A small stepper motor drives a lead screw through a coupling. This plate joins the motor to the bearing housing behind it, and motor and plate must lift out together. Sizes in mm: x from the shaft's axis, heights from the base.
- Motor: NEMA 14, 35 square, 0.07 N m; pilot 22; M3 threads, 4.5 deep, at x = ±13, 13 above and below the shaft. Shaft height 14.
- Base: a recess 36.4 wide and 4 deep under the motor; wires beside it at x = 19 to 24.
- Housing: flat face against the plate's rear, with M3 threads at x = ±20.7, height 20. It partly covers the motor screws' places, so nothing may stand out there. Those two screws are tightened from the motor's side.
- Cover: 47.6 wide, 33.8 high inside.
- Quantity: 150 a year.

The motor's lower screws sit only 1 mm above the base's surface, so the plate needs a foot that reaches down into the recess. The foot is 36.2 mm wide in 36.4 mm, and keys the plate sideways. Above 3.5 mm the plate widens to 47.6 mm, which leaves a gap for the wires on the way.

It is 6 mm thick, milled from 6061-T6 and anodised. Counterbores 3.3 mm deep hide the motor screws' heads from the housing, and 2.7 mm of metal remains under each head. An M3 × 6 screw then engages 3.3 mm of the motor's 4.5 mm.

The 22 mm pilot bore is cut in the same set-up as the screw holes and the outline, so the shaft sits true to the foot. The plate is 32 mm high, 1.8 mm under the cover, with its upper corners cut off.

The model, in build123d:

```python
"""Motor plate."""

from build123d import *

CLEAR = {2: 2.4, 2.5: 2.9, 3: 3.4, 4: 4.5}
COUNTERBORE_D, COUNTERBORE_DEPTH = 6.2, 3.3  # for M3
LEAD_IN = 0.5
SHEET_T = 1.2
COVER_W = 50
INNER_W = COVER_W - 2 * SHEET_T
AXIS_H = 14
MOTOR_PILOT = 22
MOTOR_BOLTS = 26
MOTOR_HOLES = [(x * MOTOR_BOLTS / 2, AXIS_H + z * MOTOR_BOLTS / 2) for x in (-1, 1) for z in (-1, 1)]
WELL_W = 36.4
WELL_DEPTH = 4
PLATE_T, PLATE_H, PLATE_CORNER, PLATE_SHOULDER_H = 6, 32, (4, 8), 3.5
PLATE_FOOT_W, PLATE_R, PLATE_TOE_R = WELL_W - 0.2, 3.2, 1  # the foot keys the plate in the well
PLATE_SCREWS = [(-20.7, 20), (20.7, 20)]  # reached from the front, beside the motor
AFT = (0, 1, 0)
FORE = (0, -1, 0)
SUNK = (Align.CENTER, Align.CENTER, Align.MAX)


def facing(way, points):
    """Places on a face that looks that way."""
    return [Location(Plane(origin=p, x_dir=(0, 1, 0) if way[0] else (1, 0, 0), z_dir=way)) for p in points]


def across(y):
    """The sketch plane (x, height) at y."""
    return Plane.XZ.offset(-y)


def drill(places, d, depth):
    with Locations(*places):
        Cylinder(d / 2, depth, align=SUNK, mode=Mode.SUBTRACT)


def countersink(places, d, head_d):
    with Locations(*places):
        Cone(d / 2, head_d / 2, (head_d - d) / 2, align=SUNK, mode=Mode.SUBTRACT)


def seat(places, d, depth, lead_in=LEAD_IN):
    """A reamed or bored hole with a lead-in."""
    drill(places, d, depth)
    countersink(places, d, d + 2 * lead_in)


def outline(corners):
    """A face through corners (x, y) or (x, y, radius)."""
    with BuildSketch() as sketch:
        with BuildLine():
            Polyline(*[c[:2] for c in corners], close=True)
        make_face()
        for x, y, radius in (c for c in corners if len(c) == 3):
            fillet(sketch.vertices().sort_by_distance((x, y, 0))[0], radius)
    return sketch.sketch


def mirrored(half):
    """The corners of a symmetric outline, from those of one half."""
    return half + [(-c[0], *c[1:]) for c in reversed(half)]


def plate_outline():
    """The motor plate: its foot reaches down into the base's well."""
    x, foot = INNER_W / 2, PLATE_FOOT_W / 2
    return mirrored([(foot, -WELL_DEPTH, PLATE_TOE_R), (foot, PLATE_SHOULDER_H, PLATE_R), (x, PLATE_SHOULDER_H), (x, PLATE_H - PLATE_CORNER[1]), (x - PLATE_CORNER[0], PLATE_H)])


rear = lambda points: facing(AFT, [(x, PLATE_T, z) for x, z in points])
with BuildPart() as part:
    extrude(across(0) * outline(plate_outline()), PLATE_T, dir=AFT)
    seat(facing(FORE, [(0, 0, AXIS_H)]), MOTOR_PILOT, PLATE_T)
    drill(rear(MOTOR_HOLES + PLATE_SCREWS), CLEAR[3], PLATE_T)
    drill(rear(MOTOR_HOLES), COUNTERBORE_D, COUNTERBORE_DEPTH)

result = part.part
```
